A wheeled warehouse robot has a flat steel base plate, 840 mm wide, with two upright side webs standing on it. We need the member that ties the webs' ends together and stiffens the base across, at the front and again at the rear: 1,000 a year. Measured from the centreline and the base's top face, the webs are 12 mm thick with their outer faces at 280 mm, and their ends are 70 mm high. A swivel castor stands outboard of each web, its pivot 345 mm from the centreline and its wheels trailing that by 25 mm, and can push up with 3 kN. Its bracket starts 9 mm beyond the webs' ends, so the member must fit into that gap. Battery and sensor leads pass through on the centreline, 35 mm above the base, in a bush made for a 30 mm hole. It is used indoors and dry.

The castors try to bend the base up outside the webs, so this is a beam on edge. I laser cut it flat from 8 mm S235 and weld it to the base and to both web ends. It leaves 1 mm to the castor's bracket. That is no room for a bead, so beside the brackets the weld to the base runs on the side webs' side only.

It is 820 mm long, which leaves 10 mm of base at each end for the weld. Between the webs it is 70 mm high, level with their ends. From 308 mm outwards it tapers to 35 mm, because the bending moment runs out beyond the castor.

With its wheels swung outwards the castor pushes 370 mm from the centreline. Its lever to the web's middle is then 96 mm, so the moment is 3,000 x 96 = 288 N m. At the 30 mm cable hole, the weakest section between the webs, that gives about 48 MPa without counting the base plate, a fifth of the steel's yield strength. The hole lies at mid-height, where it costs least strength.

The part in CadQuery (millimetres):

```python
"""Cross web, about the middle of its thickness. Heights count from the ground: the base's top face is at FLOOR, 40 mm up."""

import cadquery as cq

BASE_Z, BASE_T = 28, 12
FLOOR = BASE_Z + BASE_T
WEB_X = 268
CROSS_WEB = (820, 70, 8)
CABLE_BUSHES = {"column": (20, 4), "head": (15, 6), "plate": (30, 10), "skirt": (10, 3)}


def make_cross_web():
    long, high, thick = CROSS_WEB
    outline = (
        cq.Sketch()
        .polygon([
            (long / 2, FLOOR),
            (long / 2, FLOOR + high / 2),
            (WEB_X + 40, FLOOR + high),
            (-WEB_X - 40, FLOOR + high),
            (-long / 2, FLOOR + high / 2),
            (-long / 2, FLOOR),
            (long / 2, FLOOR),
        ])
        .vertices(">>Y[1]").fillet(5)
        .reset()
        .vertices(">Y").fillet(20)
        .reset()
        .push([(0, FLOOR + high / 2)])
        .circle(CABLE_BUSHES["plate"][0] / 2, mode="s")
        .reset()
    )
    return cq.Workplane("XZ").placeSketch(outline).extrude(thick / 2, both=True)


result = make_cross_web()
```
